- A thin-walled bellows seals the moving stem of a vacuum interrupter. This part keeps arc spatter off the bellows' foot and shades it from the electric field.
- Datum: the top of the stem's 39 mm collar, z = 0. The part is brazed there, round a 34.9 mm seat.
- The bellows, 43.5 mm across, stands directly on it. Its folds move as it shortens by up to 12 mm and must not be rubbed.
- Arc side: a 46 mm copper coil sits 1.5 mm below the datum.
- Outside: a floating shield with 61.4 mm inner diameter. Keep at least 4.5 mm away, for 95 kV impulse.
- At assembly the part passes through a 50 mm hole.
- It moves with the stem at up to 1.1 m/s, in vacuum, after brazing at 900 °C.
- 20,000 a year.

Spatter comes from below and from the side, so the shape is a cup with the bellows standing in it. Stainless takes the heat and brazes to the copper stem.

The outside is 49 mm, the most that passes the 50 mm hole with some clearance. That leaves 6.2 mm to the floating shield. With a 1 mm wall, the inside is 47 mm and clears the folds by 1.75 mm all round. The cup is 13 mm high and so covers the lowest 12 mm of the bellows.

It is drawn from one sheet, with a 2.5 mm radius at the foot. The rim is the edge that faces the field, so it is turned after drawing to a 0.9 mm radius, nearly the full thickness. The 35.1 mm hole leaves 0.1 mm all round the stem's seat for braze, and the flat floor rests on the collar, which sets the height without a fixture.

CAD program (FreeCAD, mm):

```python
"""Bellows shield."""

import FreeCAD as App
import Part
from FreeCAD import Vector

HOOD_D, HOOD_H, HOOD_T, HOOD_R, HOOD_RIM_R, HOOD_HOLE = 49, 13, 1, 2.5, 0.9, 35.1  # bellows shield


def rim(part, end):
    """The outer edge of the lowest (0) or highest (-1) face."""
    return sorted(part.Faces, key=lambda f: f.CenterOfMass.z)[end].OuterWire.Edges


def cup(d, h, t, r, hole=0):
    """A drawn cup, open upward."""
    outer = Part.makeCylinder(d / 2, h)
    outer = outer.makeFillet(r, rim(outer, 0))
    inner = Part.makeCylinder(d / 2 - t, h - t, Vector(0, 0, t))
    inner = inner.makeFillet(r - t, rim(inner, 0))
    p = outer.cut(inner)
    if hole:
        p = p.cut(Part.makeCylinder(hole / 2, h))
    return p


p = cup(HOOD_D, HOOD_H, HOOD_T, HOOD_R, HOOD_HOLE)
p = p.makeFillet(HOOD_RIM_R, rim(p, -1))

result = p
Part.show(result)
```
